Carries a robot arm's shoulder reducer and motor on the base; 400 a year. Heights run from the base's top, on the shoulder axis.
- Base: 120 mm bore, 10 deep; twelve M4 threads on a 150 circle, first at 15°; a 4 mm dowel at radius 75, 90°, standing 6 high.
- Reducer: seat at 23, pilot 110, O-ring 86 x 1.5 in its face. Sixteen M5 threads on a 100 circle, first at 11.25°, screwed from below.
- Motor below: face at 11, pilot 50 x 3, four M4 screws on a 70 circle at 45°, shaft 14, body 60 square.
- Reducer grease must not reach the motor; the shaft seal is 14 x 24 x 5.
- The arm turns above 23.5 with a 143.5 bore. A stop pin sweeps outside radius 88, and the buffers that it meets stand on the base outside radius 82.5.
- Loads: 140 N m drive torque, 100 N m tilt, and 16 kN sideways in an end-stop blow.

Everything here is round and shares one axis, so the ring is turned from 6061 bar and then drilled.

A 12 mm web separates motor and reducer. From below it holds the motor's pilot, then the seal against a 3 mm shoulder. The motor's M4 holes are blind and leave 2.9 mm of metal, so grease cannot follow the threads.

The pocket under the web is 111 mm wide, because the M5 heads on the 100 circle reach 108.5. Above, a 136 mm neck stands inside the arm's bore with 3.75 mm of air and centres the reducer in a 4 mm deep pilot.

The flange is 162 mm across and 12 thick. It clears the buffers by 1.5 mm and the stop pin by at least 7 mm, and sinks the M4 heads. A 4 mm spigot takes the sideways blow: about 3 mm bears between the chamfers, so 16,000 / (3 × 120) = 44 MPa, which 6061-T6 carries easily.

The part in FreeCAD (millimetres):

```python
"""Shoulder ring."""

import math
import FreeCAD as App
import Part
from FreeCAD import Vector

PITCH = {3: 0.5, 4: 0.7, 5: 0.8, 6: 1, 8: 1.25}
TAP_DRILL = {3: 2.5, 4: 3.3, 5: 4.2, 6: 5, 8: 6.8}
CLEAR = {3: 3.4, 4: 4.5, 5: 5.5, 6: 6.6, 8: 9}
COUNTERBORE = {4: 8, 5: 9.5}
WIDE_FIT = 0.1
LEAD_IN = 0.5
DOWEL_D = 4
DOWEL_HOLE = 7


def circle_of(d, count, start=0, centre=(0, 0)):
    """Evenly spaced places on a bolt circle."""
    return [polar(d / 2, start + 360 * k / count, centre) for k in range(count)]


def polar(r, angle, centre=(0, 0)):
    return centre[0] + r * math.cos(math.radians(angle)), centre[1] + r * math.sin(math.radians(angle))


SIZE_32 = dict(outside=142, pilot=110, length=42, spline=14, ring=23.4, flange=3.6, teeth=81.2, race=113, out_circle=132, in_circle=100, m=5, in_seal=86, out_seal=120)
IN_SCREWS = 16
SHOULDER_SETBACK = 12
SEAL_D, SEAL_W, SEAL_STOP_D = 24, 5, 20
FRAME_60 = dict(side=60, pilot=50, pilot_h=3, circle=70, flange=6, shaft=14, shaft_l=30, encoder=28)
MOTOR_60_SCREWS = circle_of(FRAME_60["circle"], 4, 45)
PILOT_DEPTH = FRAME_60["pilot_h"] + 0.5
SEAL_SEAT = PILOT_DEPTH + SEAL_W + 0.5
SEAT_WALL = 12
RING_D, RING_T = 162, 12
RING_NECK_D, RING_H = 136, 27
RING_SPIGOT_D, RING_SPIGOT_H, RING_POCKET_D = 120, 4, 111
RING_SEAT = 23  # of the circular spline, above the base
RING_SCREWS = circle_of(150, 12, 15)
RING_SCREW_SEAT = 7.5
RING_DOWEL = [(0, 75)]
SHOULDER_IN = circle_of(SIZE_32["in_circle"], IN_SCREWS, 11.25)


def rounds(d, start, end, points):
    """Round bosses from one height to another."""
    return [Part.makeCylinder(d / 2, abs(end - start), Vector(x, y, min(start, end))) for x, y in points]


def holes(part, d, start, end, points):
    return part.cut(rounds(d, start, end, points))


def drill_depth(m, thread):
    return thread + 3 * PITCH[m]


def tapped(part, m, mouth, thread, points):
    """Blind threads; a negative length runs down from the mouth."""
    part = holes(part, m, mouth, mouth + thread, points)
    return holes(part, TAP_DRILL[m], mouth, mouth + math.copysign(drill_depth(m, abs(thread)), thread), points)


def chamfered(points):
    """A lathe profile of (radius, height); a third number at a corner is its chamfer."""
    out = []
    for k, (r, z, *size) in enumerate(points):
        for near in (points[k - 1], points[(k + 1) % len(points)]) if size else ():
            share = size[0] / math.dist((r, z), near[:2])
            out.append((r + (near[0] - r) * share, z + (near[1] - z) * share))
        out += [] if size else [(r, z)]
    return out


def turn(points):
    corners = [Vector(r, 0, z) for r, z in chamfered(points)]
    profile = Part.Face(Part.makePolygon(corners + [corners[0]]))
    return profile.revolve(Vector(0, 0, 0), Vector(0, 0, 1), 360)


def motor_seat(face):
    """The pilot and the seal's seat of a 60 flange motor whose face lies at that height, from the outside in."""
    pilot, seal = face + PILOT_DEPTH, face + SEAL_SEAT
    return [(FRAME_60["pilot"] / 2, face, LEAD_IN), (FRAME_60["pilot"] / 2, pilot), (SEAL_D / 2, pilot, LEAD_IN), (SEAL_D / 2, seal), (SEAL_STOP_D / 2, seal),
        (SEAL_STOP_D / 2, face + SEAT_WALL)]


RING_MOTOR_FACE = RING_SEAT - SHOULDER_SETBACK
RING_PROFILE = [
    (RING_POCKET_D / 2, -RING_SPIGOT_H, LEAD_IN), (RING_POCKET_D / 2, RING_MOTOR_FACE), *motor_seat(RING_MOTOR_FACE),
    (SIZE_32["pilot"] / 2, RING_SEAT), (SIZE_32["pilot"] / 2, RING_H, LEAD_IN), (RING_NECK_D / 2, RING_H, 1), (RING_NECK_D / 2, RING_T),
    (RING_D / 2, RING_T, 1), (RING_D / 2, 0, 1), ((RING_SPIGOT_D - WIDE_FIT) / 2, 0), ((RING_SPIGOT_D - WIDE_FIT) / 2, -RING_SPIGOT_H, LEAD_IN)]
MOTOR_THREAD = 7

ring = turn(RING_PROFILE)
ring = holes(ring, CLEAR[4], 0, RING_T, RING_SCREWS)
ring = holes(ring, COUNTERBORE[4], RING_SCREW_SEAT, RING_T, RING_SCREWS)
ring = holes(ring, CLEAR[5], 0, RING_SEAT, SHOULDER_IN)
ring = tapped(ring, 4, RING_MOTOR_FACE, MOTOR_THREAD, MOTOR_60_SCREWS)
ring = holes(ring, DOWEL_D, 0, DOWEL_HOLE, RING_DOWEL)

result = ring
Part.show(result)
```
